Ten thousand times a year, a glass code disc has to be fixed to the tail of a motor shaft that turns at 4,500 rpm. Heights start at the large end of the tail's ground cone: 8.0 mm across there, tapering 1:10 on diameter, 5 long, with an M3 thread 8 deep in its end. The disc, 26 across with an 11.6 bore and 1 thick, must lie with its underside at 6.9. Its track is centred under a microscope to 0.005 before it is glued. A ring magnet with the same bore, 15 across and 1 thick, goes on top. The reading gap may vary by 0.45. Between heights 3.3 and 4.8 a fixed wall leaves a hole 13 across, and a circuit board lies at 10.5.

Runout is what matters, so the cone bore and the outside are turned from bar in one chucking, in 6061, and the disc's seat follows in a collet.

The bore is made 0.03 under the shaft's cone. At 1:10 the hub stops 0.3 mm short of its station when pushed on by hand, and its M3 screw draws it home without play. The same ratio is the risk: 0.01 of error in diameter moves the disc 0.1, which the 0.45 allows. Half a millimetre stays free at each end of the cone, so nothing but the cone stops it.

The body is 12 across and runs 0.5 clear of the wall. A flange of 16 by 0.8 carries the disc. The spigot above is 11.5, so the disc has 0.1 to move while it is centred. The screw's head sinks into a 6 mm recess over a 1.2 web and stays 0.8 below the board.

CAD program (build123d, mm):

```python
"""Encoder hub. Its screw draws it onto the cone without play; the angle to the magnets is then measured and stored. Height 0, the large end of the shaft's cone, lies at z = 94.5."""

import math
from build123d import *

EDGE = 0.3
CLEAR = {2.5: 2.9, 3: 3.4, 4: 4.5}  # clearance holes
TAIL_D, TAIL_TAPER, TAIL_Z, END_Z = 8, 1 / 10, 94.5, 99.5  # the encoder hub's cone
ENCODER_BOARD_Z = 105
SENSOR_H = 0.9
READ_GAP = 1.7
CODE_BORE_D = 11.6
CODE_DISC_T = 1
CODE_PLAY = 0.1
CODE_DISC_Z = ENCODER_BOARD_Z - SENSOR_H - READ_GAP - CODE_DISC_T
CODE_HUB_D, CODE_FLANGE_D, CODE_FLANGE_T, CODE_WEB_T, CODE_SINK_D, DRAW = 12, 16, 0.8, 1.2, 6, 0.5  # DRAW: free length at each end of the cone
CONE_PRESS = 0.03  # the hub's cone is bored this much under the shaft's, so that its screw, tightened to 0.6 N m, draws it to its station
TURN_MAGNET_T = 1
CODE_HUB_Z, CODE_FLOOR_Z, CODE_TOP_Z = TAIL_Z + DRAW, END_Z + DRAW, CODE_DISC_Z + CODE_DISC_T + TURN_MAGNET_T
CODE_SCREW_Z = CODE_FLOOR_Z + CODE_WEB_T


def chamfered(contour):
    """The contour with its chamfers drawn out."""
    points = []
    for k, (r, z, *size) in enumerate(contour):
        if not size:
            points.append((r, z))
            continue
        for other in (contour[k - 1], contour[(k + 1) % len(contour)]):
            share = size[0] / math.dist((r, z), other[:2])
            points.append((r + (other[0] - r) * share, z + (other[1] - z) * share))
    return points


def half_section(*contours):
    """The closed sketch through turned contours, to be revolved about Z."""
    points = [p for contour in contours for p in chamfered(contour)]
    with BuildSketch(Plane.XZ) as sketch:
        with BuildLine():
            Polyline(*[p for k, p in enumerate(points) if p != points[k - 1]], close=True)
        make_face()
    return sketch.sketch


def cone_r(z, press=0.0):
    """The radius of the shaft's tail at that station; the encoder hub's bore is tighter by its press."""
    return (TAIL_D - press - TAIL_TAPER * (z - TAIL_Z)) / 2


CODE_HUB_OUT = [(cone_r(CODE_HUB_Z) + EDGE, CODE_HUB_Z), (CODE_HUB_D / 2, CODE_HUB_Z, EDGE), (CODE_HUB_D / 2, CODE_DISC_Z - CODE_FLANGE_T), (CODE_FLANGE_D / 2, CODE_DISC_Z - CODE_FLANGE_T), (CODE_FLANGE_D / 2, CODE_DISC_Z)]
CODE_HUB_TOP = [(CODE_SINK_D / 2, CODE_TOP_Z), ((CODE_BORE_D - CODE_PLAY) / 2, CODE_TOP_Z, EDGE), ((CODE_BORE_D - CODE_PLAY) / 2, CODE_DISC_Z), (CODE_FLANGE_D / 2, CODE_DISC_Z)]
CODE_HUB_BORE = [(cone_r(CODE_HUB_Z) + EDGE, CODE_HUB_Z), (cone_r(CODE_HUB_Z + EDGE, CONE_PRESS), CODE_HUB_Z + EDGE), (cone_r(CODE_FLOOR_Z, CONE_PRESS), CODE_FLOOR_Z), (CLEAR[3] / 2, CODE_FLOOR_Z)]

with BuildPart() as hub:
    revolve(half_section(CODE_HUB_OUT, CODE_HUB_TOP[::-1], [(CODE_SINK_D / 2, CODE_SCREW_Z), (CLEAR[3] / 2, CODE_SCREW_Z)], CODE_HUB_BORE[::-1]), Axis.Z)

result = hub.part
```
